- This part ties a vacuum chamber to the pillar of its hinged lid, under the 1.5 mm sheet deck of a benchtop coater, so that the lid keeps its place over the chamber.
- Datum: the chamber's axis, x forward.
- Chamber baseplate, above the deck: 197 mm across, six M4 threads on a 184 circle, the first 30° from x. The deck's opening is 173 mm and must stay free.
- Pillar: centred 119 mm behind the axis, 50 wide, with four M4 threads at ±8 in x and ±16 in y. A snap-in cable bush for a 14 mm hole, with a grip of 11.5, passes through the pillar's 6 mm foot, the deck and this part.
- Room: deck ribs stand 105 mm to either side of the axis; the deck's rear lip is 204 mm behind it.
- Load: 40 N on the open lid, 344 mm above the deck, or 14 N m at the pillar's foot.
- It also carries earth from the baseplate to the deck, which is painted steel. Dry indoor air; 200 a year.

The sheet deck would flex under the pillar and let the lid wander. A flat plate screwed up against it with the pillar's and baseplate's own screws prevents that, and laser cutting gives the whole outline.

I take 4 mm S235. It fills the cable bush's grip (6 + 1.5 + 4 = 11.5) and is (4 / 1.5)³ = 19 times as stiff as the deck's sheet. Across the cable hole the tail has 76 mm of metal, so 14 N m gives 6 x 14,000 / (76 x 4²) = 69 MPa, well below yield.

Round the 173 mm opening runs a ring of 204 mm outside diameter. It backs the whole baseplate and clears the ribs by 3 mm. The tail is 90 mm wide and runs 170 mm back from the axis, 51 past the pillar's centre, so the load spreads into the deck on both sides of the foot. Radii of 10 mm ease the inner corners where tail and ring meet.

Zinc plating resists rust and still conducts, which paint would not. The deck's own paint would break the earth path too, so the deck's underside must be masked before painting wherever this plate bears on it.

CAD program (OpenSCAD, mm):

```openscad
// Deck stiffener. The origin is the deck's centre, x forward; the chamber's axis stands at (CX, CY).
// The plate's top, which bears on the deck's sheet, is z = 0.

$fn = 192;

STIFFENER_T = 4;
STIFFENER_D = 204;
STIFFENER_TAIL = [170, 90];
STIFFENER_R = 10;
CX = -11;
CY = -81;
DECK_HOLE = 173;
BASE_PCD = 184;
PIVOT_X = -130;
CABLE_HOLE = 14;
PILLAR_SCREWS = [for (x = [-8, 8], y = [-16, 16]) [x, y]];
CLEAR_M4 = 4.5;
EPS = 0.1;

// Points evenly spaced on a circle.
function around(diameter, count, start = 0) =
    [for (k = [0 : count - 1])
        let (a = start + k * 360 / count)
        diameter / 2 * [cos(a), sin(a)]];

BASE_SCREWS = around(BASE_PCD, 6, 30);

// Holes right through the stiffener.
module holes(places, diameter) {
    for (p = places)
        translate([p[0], p[1], -STIFFENER_T - EPS])
            cylinder(d = diameter, h = STIFFENER_T + 2 * EPS);
}

// What passes through the deck and its stiffener.
module deck_holes() {
    holes([[CX, CY]], DECK_HOLE);
    holes([[PIVOT_X, CY]], CABLE_HOLE);
    translate([CX, CY, 0]) holes(BASE_SCREWS, CLEAR_M4);
    translate([PIVOT_X, CY, 0]) holes(PILLAR_SCREWS, CLEAR_M4);
}

// A disc with a tail, its corners rounded and its joints to the disc filleted.
module plan() {
    translate([CX, CY])
        offset(r = -STIFFENER_R) offset(delta = STIFFENER_R)
            union() {
                circle(d = STIFFENER_D);
                offset(r = STIFFENER_R) offset(delta = -STIFFENER_R)
                    translate([-STIFFENER_TAIL[0], -STIFFENER_TAIL[1] / 2])
                        square(STIFFENER_TAIL);
            }
}

difference() {
    translate([0, 0, -STIFFENER_T])
        linear_extrude(height = STIFFENER_T)
            plan();
    deck_holes();
}
```
